Users open this hatch by hand, without tools, to reach the electronics in the tail of a flying wing UAV; it is also the air outlet and needs at least 1,000 mm² between y 445 and 500. From the nose tip (y aft, z up from the chord plane), its opening narrows from 84.8 mm wide at the front edge, y 331.6, to 76.8 mm at the rear edge, y 512.4, with corners of 8.4 mm radius and a ledge 1.3 mm below the given skin; a fixed keeper at the rear, y 512, z 26.8, tilted 7°, has its underside 3.2 mm below the skin, and a sprung bolt, 8 × 6.5 × 25 mm with its top 3.5 mm below the skin and a nose that hangs 5 mm lower along its front 6 mm, catches under a second keeper, which reaches aft to y 335.5 from the front edge, and slides 5 mm forward and back at y 351, tilted 6.3°, with a 4 mm knob shank upward and a 4.6 mm spring, 16 mm long as fitted. Suction at 90 km/h is about 6 N, and 120 are needed a year.

A curved lid with a bolt guide and a hook underneath would need several glued pieces if cut from sheet. Sintered in PA12 it is one, 1.2 mm thick to lie flush on its ledge, with 0.4 mm of play round the edge.

One latch is enough, because the rear end hooks in. A tongue 12 mm wide slips under the keeper, with a sloped face so that the hatch can swing down.

At the front, a box with 1.5 mm side walls guides the bolt with 0.3 mm of play on each side. A pocket 2 mm deep seats the spring's end. The knob's slot is 9 mm long, so the 4 mm shank gets exactly its 5 mm of travel and the slot's ends are the stops.

Eight slots of 3.5 × 46 mm let out the air, about 1,270 mm² in all. They run fore and aft, and 2.5 mm bars stay between them.

CAD program (CadQuery, mm):

```python
"""Rear hatch."""

import math
import cadquery as cq

FIT = 0.4
JOINT_X, JOINT_Y = 198, 269  # leading edge at the wing joint
TIP_X = 500
SWEEP = 27.5
ROOT_CHORD, TIP_CHORD = 305, 235
ROOT_TWIST, TIP_TWIST = -7, 3  # height of the trailing edge: 2 degrees of washout
EDGE = 0.5  # half thickness of the trailing edge
STATIONS = (0.1, 0.3, 0.55, 0.8)  # shares of the chord at which heights are given
S5020_ABOVE, S5020_BELOW = (5.2, 6.7, 4.6, 1.5), (1.7, 1.7, 1.8, 1.5)  # per cent of the chord
BODY_ROWS = [
    (0, -2, 590, 0, 21, (39, 58, 52, 32), (32, 49, 44, 27)),
    (25, 4, 590, 0, 20, (36, 55, 51, 32), (30, 46, 42, 26)),
    (48, 18, 574, -1, 5, (32, 50, 47, 29), (27, 39, 36, 22)),
    (66, 48, 557, -2, EDGE, (28, 44, 42, 25), (23, 31, 29, 18)),
    (77, 97, 550, -4, EDGE, (25, 38, 37, 22), (20, 24, 23, 15)),
    (92, 147, 548, -5, EDGE, (22, 33, 31, 18), (16, 18, 18, 12)),
    (114, 187, 550, -7, EDGE, (19, 28, 25, 14), (12, 13, 13, 10)),
    (138, 217, 555, -8, EDGE, (17, 24, 20, 10), (9, 9, 9, 7)),
    (160, 242, 562, -8, EDGE, (16, 22, 17, 7), (7, 7, 7, 6)),
]
REAR_HATCH = ((42, 332), (38, 512))  # half width and y at each end
HATCH = 1.2
OUTLET_Y, OUTLET_SLOTS, OUTLET_PITCH, OUTLET_SLOT = 472, 8, 6, (3.5, 46)
LATCH = (  # on the skin; y runs forward
    cq.Location((0, 351, 48.7))
    * cq.Location((0, 0, 0), (1, 0, 0), -6.3)
    * cq.Location((0, 0, 0), (0, 0, 1), 180)
)
TONGUE = cq.Location((0, REAR_HATCH[1][1], 26.8)) * cq.Location((0, 0, 0), (1, 0, 0), -7)
BOLT_WIDTH, BOLT_Y, BOLT_Z, LATCH_TRAVEL = 8, (-6, 19), (-10, -3.5), 5  # catches 3.5 deep
BOLT_PLAY = 0.3
BOLT_NOSE = 6
SPRING_D = 4.6
SPRING_FITTED = 16
SPRING_POCKET = 2
KNOB_SHANK = 4


def wing_row(x):
    f = (x - JOINT_X) / (TIP_X - JOINT_X)
    front = JOINT_Y + (x - JOINT_X) * math.tan(math.radians(SWEEP))
    chord = ROOT_CHORD + (TIP_CHORD - ROOT_CHORD) * f
    twist = ROOT_TWIST + (TIP_TWIST - ROOT_TWIST) * f
    return (x, 0, front, front + chord, twist, EDGE, *(h * chord / 100 for h in S5020_ABOVE + S5020_BELOW))


def body_net():
    half = [(x, 0, *edges, *above, *below) for x, *edges, above, below in BODY_ROWS] + [wing_row(x) for x in range(178, 227, 16)]
    return [(-row[0], *row[1:]) for row in half[:0:-1]] + half


BODY_NET = body_net()


def row_at(t):
    """The section at t, 0 to 1, on the cubic B-spline of the control rows."""
    rows = BODY_NET
    k = min(max(int(t * (len(rows) - 3)), 0), len(rows) - 4)
    u = t * (len(rows) - 3) - k
    weights = ((1 - u) ** 3, 3 * u**3 - 6 * u**2 + 4, 3 * u * (1 + u - u**2) + 1, u**3)
    return [sum(w * v for w, v in zip(weights, column)) / 6 for column in zip(*rows[k:k + 4])]


def span_way(t):
    a, b = row_at(t - 1e-5), row_at(t + 1e-5)
    return cq.Vector(b[0] - a[0], 0, b[1] - a[1]).normalized()


def skin_point(t, q):
    """q runs round the section: -1 under the trailing edge, 0 at the leading edge, 1 on top of the trailing edge."""
    x, z, front, rear, twist, edge, *heights = row_at(t)
    s = q * q
    height = twist * s + edge * q * s
    for at, above, below in zip(STATIONS, heights[:4], heights[4:]):
        weight = math.prod((s - other) / (at - other) for other in STATIONS if other != at) * (1 - s) / (1 - at)
        height += weight * ((above - below) / 2 * s / at + ((above + below) / 2 - edge * at**1.5) * q / math.sqrt(at))
    way = span_way(t)
    return cq.Vector(x - way.z * height, front + (rear - front) * s, z + way.x * height)


def section(t):
    """The outline at t."""
    marks = (0.02, 0.045, 0.08, 0.13, 0.2, 0.29, 0.39, 0.5, 0.61, 0.72, 0.82, 0.9, 0.95, 0.98, 1)
    marks = [-m for m in marks[::-1]] + [0, *marks]
    points = [skin_point(t, q) for q in marks]
    return cq.Wire.assembleEdges([cq.Edge.makeSpline(points, parameters=marks), cq.Edge.makeLine(points[-1], points[0])])


def skin():
    """The solid inside the outer surface."""
    count = 66
    return cq.Workplane(obj=cq.Solid.makeLoft([section(k / count) for k in range(count + 1)]))


SPRING_Z, SPRING_END = sum(BOLT_Z) / 2, BOLT_Y[0] + SPRING_POCKET - SPRING_FITTED
FAR = 100  # beyond the skin


def block(xs, ys, zs):
    size = [b - a for a, b in (xs, ys, zs)]
    return cq.Workplane("XY").box(*size, centered=False).translate((xs[0], ys[0], zs[0]))


(front_x, front_y), (rear_x, rear_y) = REAR_HATCH
hatch_prism = (
    cq.Workplane("XY", origin=(0, 0, 10))
    .polyline([(front_x, front_y), (rear_x, rear_y), (-rear_x, rear_y), (-front_x, front_y)])
    .close()
    .extrude(FAR)
    .edges("|Z")
    .fillet(8)
)
body = skin()
hatch = body.intersect(hatch_prism).cut(body.translate((0, 0, -HATCH)))

# tongue, sloped so that the hatch swings in
tongue = (
    cq.Workplane("YZ")
    .polyline([(-12, -0.7), (-12, -6.2), (-5.5, -6.2), (-0.5, BOLT_Z[1] - 1.6), (-0.5, BOLT_Z[1]), (-5.5, -4.6), (-5.5, -0.7)])
    .close()
    .extrude(6, both=True)
)
hatch = hatch.union(tongue.val().moved(TONGUE))

half = BOLT_WIDTH / 2 + BOLT_PLAY
housing = block((-half - 1.5, half + 1.5), (SPRING_END - 1.5, 14.3), (BOLT_Z[0] - 1.8, -0.7))
bolt_way = block((-half, half), (SPRING_END + SPRING_POCKET, 16), (BOLT_Z[0] - BOLT_PLAY, BOLT_Z[1] + BOLT_PLAY))
nose_way = block((-half, half), (BOLT_Y[1] - BOLT_NOSE - LATCH_TRAVEL - FIT, 16), (-FAR, BOLT_Z[0]))  # way of the bolt's nose
spring_pocket = (
    cq.Workplane("XZ", origin=(0, SPRING_END, SPRING_Z))
    .circle((SPRING_D + FIT) / 2)
    .extrude(-SPRING_POCKET)
)
knob_slot = (
    cq.Workplane("XY")
    .center(0, -LATCH_TRAVEL / 2)
    .slot2D(LATCH_TRAVEL + KNOB_SHANK, KNOB_SHANK + 2 * BOLT_PLAY, 90)
    .extrude(5, both=True)
)
hatch = hatch.union(housing.val().moved(LATCH))
for space in (bolt_way, nose_way, spring_pocket, knob_slot):
    hatch = hatch.cut(space.val().moved(LATCH))

# outlet of the cooling air
outlet = (
    cq.Workplane("XY", origin=(0, OUTLET_Y, 0))
    .rarray(OUTLET_PITCH, 1, OUTLET_SLOTS, 1)
    .slot2D(OUTLET_SLOT[1], OUTLET_SLOT[0], 90)
    .extrude(FAR)
)
result = hatch.cut(outlet)
```
